When a hospital robot backs on to its dock, two sprung contacts meet two metal buttons on its rear. This piece carries the buttons and keeps them apart from the painted steel behind.

Measured from the midpoint between the buttons:
- Buttons: 18 mm heads at x ±22, each with an M5 stem 16 mm long. A 10 mm washer and a lock nut take 7.2 mm of the stem.
- Steel face behind: a window 64 × 16 mm, centred, and M4 nuts at x ±41.
- Electrical: 42 V DC, 3 A.
- Push: up to 130 N over both buttons, the most the drive wheels can grip.
- Room: 98 × 28 mm of flat on the steel face, centred; beyond it the steel bends away or ends.
- Indoors; dust and some damp.

Yearly need: 200.

Insulation decides the material, and the docking push decides the section. Acetal sheet insulates, takes up little water and cuts cleanly on a laser, so no mould is needed for 200 a year.

The plate is 96 × 28 × 5 mm. Being 28 mm high over a 16 mm window, it rests on 6 mm of steel above and below. Each button's 65 N therefore spans only 16 mm: 260 N mm on an 18 mm strip, less its 5.5 mm hole, is about 5 MPa.

The stems pass through 5.5 mm holes at ±22, and their washers lie inside the window with 3 mm to the steel. The M4 screws go through 4.5 mm holes at ±41, which leaves about 6 mm between a screw head and a button. Five millimetres of plate and 7.2 of washer and nut fit the 16 mm stem. The corners are rounded to 5 mm.

The part in FreeCAD (millimetres):

```python
"""Contact plate."""

import FreeCAD as App
import Part
from FreeCAD import Vector

CLEAR = {3: 3.4, 4: 4.5, 5: 5.5, 6: 6.6, 8: 9, 10: 11}  # clearance holes by thread


def pair(x, y):
    return [(-x, y), (x, y)]


CONTACT_X = 22
CONTACT_PLATE, CONTACT_PLATE_T, CONTACT_PLATE_SCREW = (96, 28), 5, 41


def holes(points, d):
    """Round holes through the plate."""
    return [Part.makeCylinder(d / 2, CONTACT_PLATE_T + 2, Vector(x, y, -1)) for x, y in points]


length, width = CONTACT_PLATE
plate = Part.makeBox(length, width, CONTACT_PLATE_T, Vector(-length / 2, -width / 2, 0))
corners = [
    e
    for e in plate.Edges
    if abs(e.CenterOfMass.z - CONTACT_PLATE_T / 2) < 0.01 and e.BoundBox.ZLength > CONTACT_PLATE_T / 2
]
plate = plate.makeFillet(5, corners)
plate = plate.cut(holes(pair(CONTACT_X, 0), CLEAR[5]) + holes(pair(CONTACT_PLATE_SCREW, 0), CLEAR[4]))

result = plate
Part.show(result)
```
